- Green, insulating skin for the handle of a diesel nozzle; 20,000 a year.
- Datum: centre of the hose inlet's face, z up the grip, x toward the fingers.
- Grip: 47 mm across, z 0 to 157. Pads at its foot: 29 mm wide, out to x 27, z 10 to 48.
- Valve boss: 43.6 mm across, on an axis from x 19, z 160.5 running back 6° below horizontal; its cap ends 65.5 mm along.
- Shut-off head: 54 mm over its flats, on an axis from x 104, z 195 rising 15° to the rear; its cap ends 126 mm along.
- Outlet: collar 39.6 mm across at x 87.5, z 277, leaning 34° forward. A screw head stands 29 mm from its axis, underneath.
- Lever and guard need the finger side open up to z 140.
- The guard's front end goes under the skin: 28.7 mm wide at x 62, narrowing to 26.4 mm at x 127.5, where it ends; up to z 228.
- Fits a 68 mm pocket; carries a flat 69 x 37 mm label.
- Bare hands, diesel, -20 to 50 °C.

The skin must be warm to touch, follow a lumpy casting and come off a mould in one piece. TPU, injection moulded 2 mm thick, does all three and stretches on over the spout.

The shape is a loft through rows of blended corners, so the wall stays even and the handle has no sharp corners. Its flanks are flat and 60 mm apart: the 54 mm head keeps 1 mm a side inside, the pocket 4 mm a side outside, and the label lies flat. A dome covers the valve cap with 1 mm to spare, and a rib clears the screw under the outlet.

The window on the finger side runs down to a closed band, 10 mm high, round the inlet. That makes one long opening, through which the former leaves the warm moulding. Two tabs at the foot wrap the pads, and a 39.6 mm hole fits round the collar. There is also a 5.5 mm hole near the inlet.

CAD program (build123d, mm):

```python
"""Cover."""

from functools import cache
from build123d import *

VALVE_TILT = -96
OUTLET_TILT = 34
VALVE = Location((19, 0, 160.5), (0, VALVE_TILT, 0))
OUTLET = Location((87.5, 0, 277), (0, OUTLET_TILT, 0))
COLLAR_R = 19.8
COVER_WALL = 2
COVER_NOSE = 7.5
DOME_R = 24
DOME_TOP = 68.5
GRIP_ROW = (-10.5, 10.5, 22, 10.5, 25.5, 14, 5.5, 10, 10)
COVER_ROWS = [
    *[(-25.5, z, 25.5, z, *GRIP_ROW) for z in (-2, 30, 60, 85, 104, 118)],
    (-31, 126, 38, 128, -13, 12, 28, 10, 26.5, 16, 9, 10, 10),
    (-37.5, 133, 62, 138, -18, 22, 43, 13, 29, 17, 14, 9, 9),
    (-38.5, 144, 100, 146, -22, 40, 59, 22, 30, 17, 16, 6, 6),
    (-39.5, 158, 130, 158, -23, 48, 61, 24, 30, 17, 15, 5, 5),
    (-40.5, 178, 130, 174, -22, 50, 63, 18, 30, 17, 15, 5, 5),
    (-31, 198, 130, 187, -18, 53, 66, 19, 30, 17, 15, 5, 5),
    (-32, 222, 130, 196, -18, 57, 70, 20, 30, 17, 15, 5, 5),
    (-28, 242, 130, 202, -13, 61, 74, 15, 30, 17, 15, 5, 5),
    (-16, 251, 130, 206, 1, 63, 76, 13, 30, 17, 15, 4, 5),
    (2, 260, 130, 210, 23, 66, 79, 13, 30, 17, 15, 4, 6),
    (12, 260, 127, 215, 31, 68, 80.5, 14, 30, 17, 15, 4, 6),
    (29, 259, 122, 223, 39, 71, 83, 16, 30, 17, 14, 4, 7),
    (42, 269, 112.5, 236, 47, 77, 89, 19, 29, 17, 13, 5, 8),
    (51, 277, 104, 249, 55, 82, 95, 18, 28, 17, 13, 5, 10),
    (55, 281, 103, 252, 59, 86, 98.5, 16, 27.5, 17, 7, 7, 10),
    (64, 292, 110, 262, 69, 94, 105.5, 15, 26.5, 16.5, 7, 7, 10),
    (73, 305, 118, 273.5, 79, 102, 113.5, 14, 26, 16, 7, 7, 10)]
RIB_X, RIB_HALF = 34, 6
TAB_X, TAB_HALF, TAB_ENDS, COVER_HOLE, COVER_HOLE_D = 30.3, 16.5, (8, 41), (-54, 17.5), 5.5


def outline(*corners):
    """A polygon; a corner's third number is its radius."""
    with BuildSketch() as shape:
        Polygon(*[corner[:2] for corner in corners], align=None)
        for corner in corners:
            if len(corner) == 3:
                fillet(shape.vertices().sort_by_distance(corner[:2])[0], corner[2])
    return shape.sketch


def turned(*corners):
    """An outline of radii and heights, revolved about z."""
    with BuildPart() as solid:
        with BuildSketch(Plane.XZ):
            add(outline(*corners))
        revolve()
    return solid.part


def rod(d, z0, z1):
    return Solid.make_cylinder(d / 2, z1 - z0, Plane.XY.offset(z0))


def slab(half, *corners, taper=0):
    """A side outline, extruded to both sides of the middle plane."""
    with BuildPart() as solid:
        with BuildSketch(Plane.XZ):
            add(outline(*corners))
        extrude(amount=half, both=True, taper=taper)
    return solid.part


def smoothed(rows):
    """Cuts the corners off a list of rows, so that a loft through them flows."""
    between = [[u + f * (v - u) for u, v in zip(a, b)] for a, b in zip(rows, rows[1:]) for f in (0.25, 0.75)]
    return [rows[0], *between[1:-1], rows[-1]]


def cover_sections(inset):
    """Each row as a ring of ten blended corners, moved in square to the skin."""
    rows, rings = smoothed(smoothed(COVER_ROWS)), []
    for x0, z0, x1, z1, shoulder, belly, crease, back, flank, waist, keel, *_ in rows:
        side = [(x0, back), (shoulder, flank), (belly, flank), (crease, waist), (x1, keel)]
        rings.append([Vector(x, y, z0 + (z1 - z0) * (x - x0) / (x1 - x0)) for x, y in [(x, -y) for x, y in side] + side[::-1]])
    for k, (row, ring) in enumerate(zip(rows, rings)):
        corners, blends = [], []
        for i, p in enumerate(ring):
            around = (p - ring[i - 1]).normalized() + (ring[i - 9] - p).normalized()
            along = rings[k + 1][i] - rings[k - 1][i] if 0 < k < len(rows) - 1 else Vector(row[1] - row[3], 0, row[2] - row[0])
            corners.append(p - around.cross(along).normalized() * 2 * inset / around.length)
        for i, p in enumerate(corners):
            length = row[-1] if i in (2, 7) else row[-2]
            start, end = (p + (q - p) * min(0.45, length / (q - p).length) for q in (corners[i - 1], corners[i - 9]))
            blends.append(Edge.make_bezier(start, p, end))
        yield Wire([edge for i, blend in enumerate(blends) for edge in (Edge.make_line(blends[i - 1] @ 1, blend @ 0), blend)])


@cache
def cover_form(inset=0):
    """The cover as a solid or, with its wall as inset, the room in it."""
    with BuildPart() as form:
        add(Solid.make_loft(list(cover_sections(inset))))
        nose = Plane(OUTLET).offset(COVER_NOSE - inset)
        split(bisect_by=nose, keep=Keep.BOTTOM)
        with BuildSketch(nose):  # rib over the spout screw
            crest = [(RIB_X - inset, side * (RIB_HALF - 0.8 * inset), RIB_HALF - inset) for side in (-1, 1)]
            add(outline((15, inset - 10), *crest, (15, 10 - inset)))
        extrude(amount=-30)
        fillet(form.edges(Select.NEW), 1.8 + inset)
        fillet(form.faces().filter_by(nose).edges(), 4 - inset)
        add(VALVE * turned((0, 35), (DOME_R - inset, 35), (DOME_R - inset, DOME_TOP - inset, 4 - inset), (0, DOME_TOP - inset)))
        fillet(form.edges(Select.NEW), 3 + inset)
        with BuildSketch(Plane.YZ):  # tabs round the pads at the grip's foot
            with Locations((0, TAB_ENDS[0] + 24)):
                RectangleRounded(2 * (TAB_HALF - inset), 2 * (24 - inset), 3 - inset)
        extrude(amount=TAB_X + 6 + inset)
        if not inset:
            fillet(form.edges(Select.NEW), 2)
    return form.part


def cover_openings():
    """The window on the finger side with the open inlet end, the small hole near the inlet, and the collar's hole."""
    window = slab(40, (TAB_X, 2), (TAB_X, TAB_ENDS[1] - 1, 1.5), (18.3, TAB_ENDS[1] + 1, 7), (18.3, 122, 25), (40, 143, 25),
                  (150, 178), (150, -10), (-40, -10), (-40, 0), (TAB_X - 2, 0))
    angle, z = COVER_HOLE
    return [window, Pos(0, 0, z) * Rot(0, 0, angle) * Rot(0, 90, 0) * rod(COVER_HOLE_D, 20, 30), OUTLET * rod(2 * COLLAR_R, 0, 12)]


with BuildPart() as cover:
    add(cover_form())
    add(cover_openings(), mode=Mode.SUBTRACT)
    add(cover_form(COVER_WALL), mode=Mode.SUBTRACT)

result = cover.part
```
